60 a year, for a crop-mapping drone: the shelf that carries the laser rangefinder's holder at the lower end of four posts.

Datum: centre of the holder's footprint, z = 0 on its seat. The holder is 60 x 39 mm. Two round collars, 21.8 mm in diameter and 23 mm apart along x, stick down 10 mm from it and must look freely at the ground. It has pilot holes at (±25.5, ±15.5) for 2.2 mm thread-forming screws, driven from below. The posts stand at (±45.5, ±31). Each is 7 mm in diameter, with its shoulder at z = +4 and an M3 stud 5.5 mm long below that.

Holder and rangefinder weigh about 50 g and see 3 g on landing. The posts come off whenever a customer changes the sensor, so their threads must last. Keep it light.

With 50 g at 3 g the load is only 1.5 N, so mass and threads decide the shape. I print it in PETG on its underside, bosses upward, without supports.

The plate is 108 x 78 mm and 5 mm thick. I cut away what carries nothing: a notch 18.5 mm deep and 39 mm wide at each end, and an opening in the middle. What remains is two strips along the long sides, at least 15 mm wide, joined on both sides of the opening where the holder sits. Two 22.4 mm circles widen the opening for the collars, with 0.3 mm of clearance all round.

The posts' shoulders lie 4 mm above the seat, so each corner has a 9 mm boss of that height. Threads cut in plastic would wear out with repeated use, so the bosses are bored 4 mm for metal inserts. The bores are 7.4 mm deep and leave a 1.6 mm floor. Four 2.5 mm holes pass the holder's screws.

The model, in build123d:

```python
"""Lower tier. Here z = 0 is the plate's underside; the holder's seat, z = 0 in the brief, lies at z = 5."""

from build123d import *

INSERT_D = 4
INSERT_HOLE = 8
CLEAR_22 = 2.5
TIER_SIZE = (108, 78)
TIER_T = 5
TIER_BOSS = 4
POST_PITCH = (91, 62)
BARREL_PITCH = 23
BARREL_D = 19
HOLDER_PITCH = (51, 31)
DOWN = (Align.CENTER, Align.CENTER, Align.MAX)
CUT = Mode.SUBTRACT

with BuildPart() as tier:
    with BuildSketch() as plan:
        Rectangle(*TIER_SIZE)
        with GridLocations(TIER_SIZE[0], 0, 2, 1):
            Rectangle(37, 39, mode=CUT)
        with Locations((0, 1)):
            Rectangle(31, 46, mode=CUT)
        fillet(plan.vertices(), 1)
        with GridLocations(BARREL_PITCH, 0, 2, 1):
            Circle(BARREL_D / 2 + 1.7, mode=CUT)
    extrude(amount=TIER_T)
    with Locations((0, 0, TIER_T + TIER_BOSS)):
        with GridLocations(*POST_PITCH, 2, 2):
            Cylinder(4.5, TIER_BOSS, align=DOWN)
            Hole(INSERT_D / 2, INSERT_HOLE - 0.6)
    with GridLocations(*HOLDER_PITCH, 2, 2):
        Hole(CLEAR_22 / 2)
    with Locations((28, 8)):
        Hole(2)  # spare hole

result = tier.part
```
